Seen from low down, the android's pelvis armour is open between the thighs. Close it.

Use the pelvis's own axes: x left, y back from the waist axis, z up from the floor. The armour is a front and a back shell, 3 mm thick. From x ±50 at z 922 their lower edges come down to x ±16, and between x = −16 and 16 they end level at z = 860. The styled surface goes on downward from there: at z 860 it is an ellipse from x −58 to 58 and y −38 to 102, and at z 835 one from x −30 to 30 and y −14 to 78.

The right thigh's armour is cut back to x −19, down to z 832. The left leg stands further out: its armour comes to x 42 at z 860 and to x 50 at z 837. The legs don't move.

The piece carries only its own weight, and gets knocked when the figure is lifted. It should go on after the shells. 40 a year.

What is missing is a strap from front to back that carries the styled surface on. Its right side stands at x −16, which leaves 3 mm to the right thigh, and I run it from z 860 down to 837.

On the left, a strap only as wide as the shells' level edge, 32 mm, doesn't close the pelvis: the thigh stands 26 mm off it at its top and 34 mm at its bottom, and from low down one still sees in between them. So the strap grows on that side. Its top follows the shells' edges up to x 28 at z 882, and its side slants down from there through x 38 at z 860, along the thigh and at least 3 mm off it.

Inside it is hollowed to a trough. The floor is 3 mm thick, and the walls that rise to the shells are 6 mm. The shells' edges are only 3 mm thick, so the wider wall gives the glue a full seat even if the two shells don't meet quite level. The top stops 0.15 mm short of them for the glue. Walls of 3 mm close the sides: the thighs are round and fall away from the strap to front and back, so at a slant one would see in through open sides.

It is glued to the back shell alone. The front shell can then still come off for service.

Glue on the back shell's level edge alone is too weak for knocks. That edge gives it a seat of 3.6 x 32 mm, and the strap's free end, at its top left corner, is 150 mm away: 10 N down on it make 1500 N mm, or 22 MPa at the edge of the glue, which is more than a glued joint on PA12 can be trusted with. So the back wall has a lip on its outside, 5 mm thick and 32 mm wide. It starts 10 mm below the shell's edge, to have a root on the wall, and rises 12 mm above that edge, where it laps the outside of the back shell and is glued to it. The same 10 N then give the glue about 1.4 MPa and bend the lip with a little over 11 MPa, which sintered PA12 bears well, and the strap still goes on from behind.

For 40 curved pieces a year sintered PA12 is the plain choice, painted dark grey so that it recedes between the legs.

The part in CadQuery (millimetres):

```python
"""Gusset."""

import math
import cadquery as cq

BOND = 0.15
# z, x from and to, y from and to, fullness
PELVIS = ((835, -30, 30, -14, 78, 2), (860, -58, 58, -38, 102, 2), (890, -92, 92, -61, 118, 2), (930, -124, 124, -82, 126, 2.1), (975, -135, 135, -93, 119, 2.2),
          (1005, -125, 125, -96, 104, 2.2), (1044, -105, 105, -93, 86, 2.3))
AROUND, ALONG = 16, 12
FAR = 200


def stations(rows):
    """How far along the outline each row lies, and the slopes of a curve through the rows that never overshoots them."""
    run, rates = [0], []
    for a, b in zip(rows, rows[1:]):
        h = math.hypot(b[0] - a[0], max(abs(v - u) for u, v in zip(a[1:5], b[1:5])))
        run.append(run[-1] + h)
        rates.append([(v - u) / h for u, v in zip(a, b)])
    slopes = [rates[0], *([2 * p * q / (p + q) if p * q > 0 else 0 for p, q in zip(a, b)] for a, b in zip(rates, rates[1:])), rates[-1]]
    return run, slopes


RUN, SLOPES = stations(PELVIS)


def row_at(share):
    at = share * RUN[-1]
    k = sum(r <= at for r in RUN[1:-1])
    h = RUN[k + 1] - RUN[k]
    t = (at - RUN[k]) / h
    return [(1 + 2 * t) * (1 - t) ** 2 * a + t * (1 - t) ** 2 * h * p + t * t * (3 - 2 * t) * b + t * t * (t - 1) * h * q
            for a, b, p, q in zip(PELVIS[k], PELVIS[k + 1], SLOPES[k], SLOPES[k + 1])]


def point(share, bearing):
    """The bearing is 0 in front, 90 on the outer side and 180 behind."""
    z, x0, x1, y0, y1, full = row_at(share)
    u, v = math.sin(math.radians(bearing)), -math.cos(math.radians(bearing))
    r = (abs(u) ** full + abs(v) ** full) ** (-1 / full)
    return cq.Vector((x0 + x1) / 2 + (x1 - x0) / 2 * r * u, (y0 + y1) / 2 + (y1 - y0) / 2 * r * v, z)


def normal(share, bearing):
    round_it = point(share, bearing + 1) - point(share, bearing - 1)
    up_it = point(share + 0.01, bearing) - point(share - 0.01, bearing)
    return round_it.cross(up_it).normalized()


def pelvis(grow=0):
    """The body inside the surface, grown or shrunk by a wall."""
    sections = []
    bearings = [360 * k / AROUND - 180 for k in [*range(1, AROUND), 0]]
    for i in range(ALONG):
        share = i / (ALONG - 1)
        points = [point(share, b) + normal(share, b) * grow for b in bearings]
        if i in (0, ALONG - 1):
            level = sum(p.z for p in points) / AROUND
            points = [cq.Vector(p.x, p.y, level) for p in points]
        edge = cq.Edge.makeSpline(points, periodic=True, parameters=list(range(AROUND + 1)))
        sections.append(cq.Wire.assembleEdges([edge]))
    return cq.Workplane(obj=cq.Solid.makeLoft(sections))


def front(outline):
    """A prism along y through an outline of (x, z)."""
    return cq.Workplane("XZ").polyline(outline).close().extrude(FAR, both=True)


wide, top = 16, 860
# The left side slants along the thigh, 3 off it, and the top follows the shells' edges
OUTLINE = [(46.6, 837), (29.3, 882.3), (28.4, 882.3), (wide + BOND, top - BOND), (-wide, top - BOND), (-wide, 837)]
ROOM = [(42.2, 840), (23.1, 890), (3 - wide, 890), (3 - wide, 840)]  # leaves 3 for the floor and the sides
LIP_T, LIP_Z = 5, (top - 10, top + 12)

lip_block = cq.Workplane(origin=(-wide, 0, LIP_Z[0])).box(2 * wide, FAR, LIP_Z[1] - LIP_Z[0], centered=False)
upper_block = cq.Workplane(origin=(-FAR, -FAR, top - BOND)).box(2 * FAR, 2 * FAR, FAR + BOND, centered=False)
back_shell = pelvis(BOND).intersect(upper_block)  # the back shell, which the lip laps

gusset = (
    pelvis(BOND + LIP_T)
    .intersect(lip_block)
    .cut(back_shell)
    .union(pelvis().intersect(front(OUTLINE)))
    .cut(pelvis(-6).intersect(front(ROOM)))
)

result = gusset
```
